Two 7007 C bearings, back to back, carry the tracker's vertical shaft. This part sits between their inner rings, turns with the shaft and decides the preload. The outer rings stand on shoulders of the bearing cartridge, 42 mm apart, with a 56 mm bore between them. The inner rings are 35 mm in the bore and 43.6 mm outside, with 0.5 mm corners; the contact angle is 15°. The pair is matched: with equal spacing inside and out it has its own light preload, and that is what we want. But every ring is fitted 0.002 mm tight, which adds some. Shaft and cartridge are stainless 420. The part goes on over the shaft's lower seat, ground to 35.002 mm, and a nut clamps the stack. The motor nearby can warm everything by 20 °C. We build 500 trackers a year.

Length is what matters here. The tight fits close each bearing by up to 0.002 mm radially, which at 15° acts like 0.002 / tan 15° = 0.0075 mm along the axis, or 0.015 for the pair. The rings give a little, so I allow 0.01. Between back-to-back bearings a longer inner spacer eases the preload, so this one is 42.01 mm long, ground to match the cartridge's shoulders.

It is turned from stainless 420, like shaft and cartridge. An aluminium one would grow 13 × 10⁻⁶ × 42 × 20 = 0.011 mm more than they do when warm, as much as the whole correction.

The bore is 35.25 mm, so it slides over the ground seat without scraping it. The outside is 42 mm, inside the rings' 43.6, so it bears on the inner rings alone. Both ends of the bore have a 0.5 mm lead-in.

CAD program (build123d, mm):

```python
"""Bearing spacer."""

import math
from build123d import *

NECK_TOP = 152
AZ_BEARING, AZ_LOWER_Z = (35, 43.6, 62, 14), 82  # 7007, back to back: bore, inner ring, outside, width
AZ_UPPER_Z = NECK_TOP - AZ_BEARING[3]
AZ_SHOULDER_D = 42
SPACER_OVER = 0.01  # takes off the preload that the bearing rings' tight fits add


def outline(points, plane=Plane.XZ):
    """A closed sketch through (u, v) or (u, v, corner radius)."""
    with BuildSketch(plane) as sketch:
        with BuildLine():
            Polyline([p[:2] for p in points], close=True)
        make_face()
        for u, v, radius in (p for p in points if len(p) == 3):
            fillet(sketch.vertices().sort_by_distance((u, v, 0))[0], radius)
    return sketch.sketch


def hub_bore(d, start, end):
    """Profile of a hub's bore, with a lead-in at both ends."""
    lead = math.copysign(0.5, end - start)
    return [(d / 2 + 0.5, start), (d / 2, start + lead), (d / 2, end - lead), (d / 2 + 0.5, end)]


length = AZ_UPPER_Z - AZ_LOWER_Z - AZ_BEARING[3] + SPACER_OVER
with BuildPart() as spacer:
    revolve(outline([(AZ_SHOULDER_D / 2, 0), (AZ_SHOULDER_D / 2, length), *hub_bore(AZ_BEARING[0] + 0.25, length, 0)]))

result = spacer.part
```
